Behind a robot arm's turning shoulder, two screw heads lie in open holes in the top of the base. Coolant and chips collect there, and the hex sockets clog before anyone needs them. They want a cover that a fitter can take off.

Positions in mm from the arm's vertical axis, x forward:
- holes to cover: 8 across, at (-114,±42), with the heads flush with the surface or below it
- surface: a milled flat, 18 wide, centred on x = -116 and about 150 long
- threads available in it: M4, at (-116,±62), right through the base's top, which is 5 thick there and has the motor and electronics beneath
- the shoulder sweeps past 11 above this surface
- no load apart from being wiped and leaned on
- 200 a year

One straight bar covers both holes and reaches both threads, so it is a plain block with two stepped holes. I take 14 × 7 mm aluminium, 140 mm long, painted black. That is no usual size of flat bar, so it is milled from 15 × 10 mm and then drilled.

The width covers the 8 mm holes with 1 mm to spare on the side where they lie off centre, and fits the 18 mm flat. At 7 mm high the bar leaves 4 mm under the passing shoulder.

The thickness comes from the screws. An M4 head is 4 mm high, so an 8 mm recess 4 mm deep sinks it flush and leaves 3 mm of metal beneath. An M4 × 10 screw then reaches 7 mm into the base: 5 mm of thread hold it, enough for a cover, and 2 mm stand free inside. Medium-strength threadlocker seals the thread against coolant, and still lets a hand key undo it. The two 4.5 mm holes are 124 mm apart, beyond the covered holes, so the bar is pulled down at its ends and lies flat over both.

Left open, the bar's own two sockets would clog in the same way as those it covers, and the bar could not be taken off. So I close each with a bought plastic cap for M4 socket screws, pushed into the 3 mm hexagon once the screw is tight. The cap may stand at most 2 mm proud, which leaves 2 mm under the shoulder, and a fitter prises it out with a small screwdriver.

CAD program (CadQuery, mm):

```python
"""Zero bar. The origin is the middle of its underside, which lies at x = -116, y = 0 from the arm's axis; y runs along the bar and z up."""

import cadquery as cq

BAR_SIZE = (14, 140, 7)
BAR_PITCH = 124
SCREW_CLEAR = 4.5  # M4
SCREW_HEAD = 8
HEAD_FLOOR = 3

# a plastic cap, at most 2 proud, closes the socket of each screw
result = (
    cq.Workplane("XY")
    .box(*BAR_SIZE, centered=(True, True, False))
    .faces(">Z")
    .workplane()
    .rarray(1, BAR_PITCH, 1, 2)
    .cboreHole(SCREW_CLEAR, SCREW_HEAD, BAR_SIZE[2] - HEAD_FLOOR)
)
```
